Please design the top beam of a yoke that hangs from one central pivot and carries a heavy X-ray head between two legs.

Measure from the middle of the beam. The legs are 120 mm square tubes, welded under the beam with their centres 620 mm to each side. Each pulls down with up to 7.5 kN. The pivot is a vertical steel sleeve, 106 mm in diameter, that passes right through the beam 25 mm right of the middle. A welded plate box, 500 mm long and centred on the beam, encloses it there and carries the bending past the sleeve. Gussets lie flat on the beam's front and back at both ends, and caps close the ends. It works indoors and moves slowly. We need four a year.

The beam has to carry 7.5 kN at each leg back to the central box and give flat faces to weld on. I use 120 x 120 x 6 mm square tube in S355, so its walls meet those of the legs and the gussets lie flat across the corner.

The critical plain section is at the end of the box, 370 mm from a leg's centre. There the moment is 7.5 kN x 0.37 m = 2.8 kN m. With a section modulus of about 94 cm³ that is 30 MPa, so the tube is chosen for stiffness and easy joints, not for strength.

The length is 1,360 mm, flush with the outsides of the legs. The sleeve's hole is 106.6 mm, which leaves 0.3 mm all round to slide it in. It also leaves only 6.7 mm of top and bottom wall on each side, which is acceptable because the box takes over there.

Sawing the tube and milling one hole through both walls is all the work it needs.

The model, in build123d:

```python
"""Crossbeam."""

from build123d import *

PAN_X = 25  # the pivot stands over the centre of gravity, which lies to the right of the beam's middle
TUBE, TUBE_WALL, TUBE_R = 120, 6, 12  # EN 10219 square tube
YOKE_W = 1360
SLEEVE_D = 106
SLEEVE_HOLE = SLEEVE_D + 0.6

with BuildPart() as beam:
    with BuildSketch(Plane.YZ):
        RectangleRounded(TUBE, TUBE, TUBE_R)
        RectangleRounded(TUBE - 2 * TUBE_WALL, TUBE - 2 * TUBE_WALL, TUBE_R - TUBE_WALL, mode=Mode.SUBTRACT)
    extrude(amount=YOKE_W / 2, both=True)
    with Locations((PAN_X, 0)):
        Hole(SLEEVE_HOLE / 2)

result = beam.part
```
